A cylinder rod's eye is much narrower than the housing it is pinned in. This part carries the thrust from the eye out to the housing's bosses, so that the pin is not bent over a long span. 150 a year.

Distances from the mid-plane:
- Eye: bore 140 mm, faces at ±56 mm. The part is fixed in it without a weld.
- Boss faces: ±141 mm. The part rocks between them by 17°.
- Pin: 79.9 mm, right through.
- Two bushes, 95 mm outside and 60 mm long, are pressed in, one at each outer end.
- A grease gun reaches an M10 × 1 nipple at ±109 mm and must feed each bush there.
- Thrust: 891 kN, shared by the two bushes.

It works as a beam held in the middle. Each 445 kN acts 109 mm out, against a reaction centred 28 mm out, so 445 kN × 81 mm / 234,000 mm³ = 154 MPa at mid-length. I turn it from 42CrMo4, which carries this easily.

It is 278 mm long, which leaves 2 mm to each boss. The middle seat is ground 0.08 mm over the eye's 140 mm bore and pressed in. The arms are 139 mm, so one of them slides 80 mm into the eye before the seat starts to bite. A 146 mm collar stops against the eye's face, with a relief groove beside it for the grinding wheel and a cone behind it down to the arm.

Inside, the bore is 84 mm, clear of the pin. Each end is opened to 95 mm for 60 mm, with a lead-in, so the bush stops on a shoulder. A hole with a nipple thread goes through the wall at the middle of each bush.

The model, in CadQuery:

```python
"""Eye sleeve. Pressed through the rod's eye, it carries the thrust out to both side plates, so that the pin is in short shear."""

import cadquery as cq

ROOM = 2
NIPPLE = (10, 1, 10)
ROD_BOSS_Y = 141
EYE_BUSH = (80, 95, 60)
PRESS = 0.08
ROD_EYE_Y = 56
SLEEVE_D = 140
SLEEVE_BORE = 84
SLEEVE_COLLAR = (146, 10)
SLEEVE_Y = ROD_BOSS_Y - ROOM


def mirrored(half):
    return half + [(x, -y) for x, y in reversed(half)]


def turned(profile):
    """A round body about z from corners (diameter, z)."""
    return cq.Workplane("XZ").polyline([(d / 2, z) for d, z in profile]).close().revolve(360, (0, 0, 0), (0, 1, 0))


SLEEVE_ARM, SLEEVE_SEAT = SLEEVE_D - 1, SLEEVE_D + PRESS
SLEEVE_RELIEF = ROD_EYE_Y - 4
SLEEVE_OUTSIDE = [(SLEEVE_ARM, -SLEEVE_Y), (SLEEVE_ARM, -ROD_EYE_Y - 3), (SLEEVE_SEAT, -ROD_EYE_Y), (SLEEVE_SEAT, SLEEVE_RELIEF),
                  (SLEEVE_ARM, SLEEVE_RELIEF), (SLEEVE_ARM, ROD_EYE_Y), (SLEEVE_COLLAR[0], ROD_EYE_Y),
                  (SLEEVE_COLLAR[0], ROD_EYE_Y + SLEEVE_COLLAR[1]), (SLEEVE_ARM, ROD_EYE_Y + 2 * SLEEVE_COLLAR[1]), (SLEEVE_ARM, SLEEVE_Y)]
SLEEVE_INSIDE = [(EYE_BUSH[1] + 2, SLEEVE_Y), (EYE_BUSH[1], SLEEVE_Y - 3), (EYE_BUSH[1], SLEEVE_Y - EYE_BUSH[2]), (SLEEVE_BORE, SLEEVE_Y - EYE_BUSH[2])]
SLEEVE_NIPPLES = [(0, end * (SLEEVE_Y - EYE_BUSH[2] / 2)) for end in (-1, 1)]

# A thread in each end, over its tap drill
d, pitch, length = NIPPLE
nipples = cq.Workplane("YZ", origin=(SLEEVE_ARM / 2, 0, 0)).pushPoints(SLEEVE_NIPPLES)
threads = nipples.circle(d / 2).extrude(-length)
drills = nipples.circle((d - pitch) / 2).extrude(-(SLEEVE_ARM - EYE_BUSH[0]) / 2)

result = turned(SLEEVE_OUTSIDE + mirrored(SLEEVE_INSIDE)).cut(threads).cut(drills)
```
